A welding carriage is carried and craned by a bar above it. One upright at each end joins the bar to the end plate; please design that upright.

Start from the lower of two M6 screws in the end plate. The upper one is 54.5 mm higher and 7.7 mm toward the web. The bar's end, also held by an M6 screw, must lie 218.9 mm above and 30.8 mm toward the web from the lower screw, which puts it over the centre of gravity. The bar is a 16 mm aluminium rod, 256 mm long, and is lifted at its middle. All three screws clamp the upright on the same upright plane.

The worst lift is 400 N, straight up and shared equally by the two uprights. The carriage is set down hard, in grit and damp. Hands hold the bar and brush past the uprights. Plan for 400 pieces a year.

The three screws lie on one straight line, 8 degrees from upright, so the leg can be a straight flat strip with no bend. The same strip serves both ends.

It is laser-cut from 4 mm S355, 22 mm wide and 247 mm long, with round ends and three 6.6 mm holes at 0, 55 and 221 mm.

The lean makes a straight lift bend the leg in its own plane. At the upper screw the lever is 166 x sin 8 = 23 mm, so 200 N gives 4,600 N mm. With the hole and the broken edges taken off, the section modulus is 309 mm³: 15 MPa, plus 3 MPa of tension. The bar's bending adds more, across the 4 mm. With its ends held rigidly, the bar would put 400 x 256 / 8 = 12,800 N mm into each leg. But the leg is softer, with 4EI/L = 585 N m per radian against the bar's 2EI/L = 1,730, so it takes a quarter of that, 3,200 N mm. Beside the bar's hole the modulus this way is 40 mm³, which gives 80 MPa; S355 yields at 355 MPa. In its own plane the load would allow less, but the width also seats the screw heads and resists knocks.

Zinc plating guards against damp. Hands touch these legs, and laser cutting leaves sharp edges, which could cut them. A 0.5 mm chamfer breaks these edges, all round and on both faces. It is made before plating, so that the zinc covers it too.

The part in FreeCAD (millimetres):

```python
"""Bail leg, drawn upright along Z; fitted, it leans 8 degrees toward the web (+Y). The origin is in the lower screw's hole, half way through the thickness."""

import FreeCAD as App
import Part
from FreeCAD import Vector

CLEARANCE = {3: 3.4, 4: 4.5, 5: 5.5, 6: 6.6}
LEG_W = 22
LEG_T = 4
LEG_ENDS = (-11, 236)
LEG_BAR = 221
LEG_SCREWS = (0, 55)
EDGE_BREAK = 0.5  # spares the hands; made before plating

x = -LEG_T / 2
r = LEG_W / 2
low, high = LEG_ENDS[0] + r, LEG_ENDS[1] - r
outline = Part.Wire([
    Part.LineSegment(Vector(x, r, low), Vector(x, r, high)).toShape(),
    Part.Arc(Vector(x, r, high), Vector(x, 0, LEG_ENDS[1]), Vector(x, -r, high)).toShape(),
    Part.LineSegment(Vector(x, -r, high), Vector(x, -r, low)).toShape(),
    Part.Arc(Vector(x, -r, low), Vector(x, 0, LEG_ENDS[0]), Vector(x, r, low)).toShape(),
])
leg = Part.Face(outline).extrude(Vector(LEG_T, 0, 0))
leg = leg.makeChamfer(EDGE_BREAK, [e for e in leg.Edges if abs(e.CenterOfMass.x) > LEG_T / 2 - 0.01])

for z in (*LEG_SCREWS, LEG_BAR):
    leg = leg.cut(Part.makeCylinder(CLEARANCE[6] / 2, LEG_T, Vector(x, 0, z), Vector(1, 0, 0)))

result = leg
Part.show(result)
```
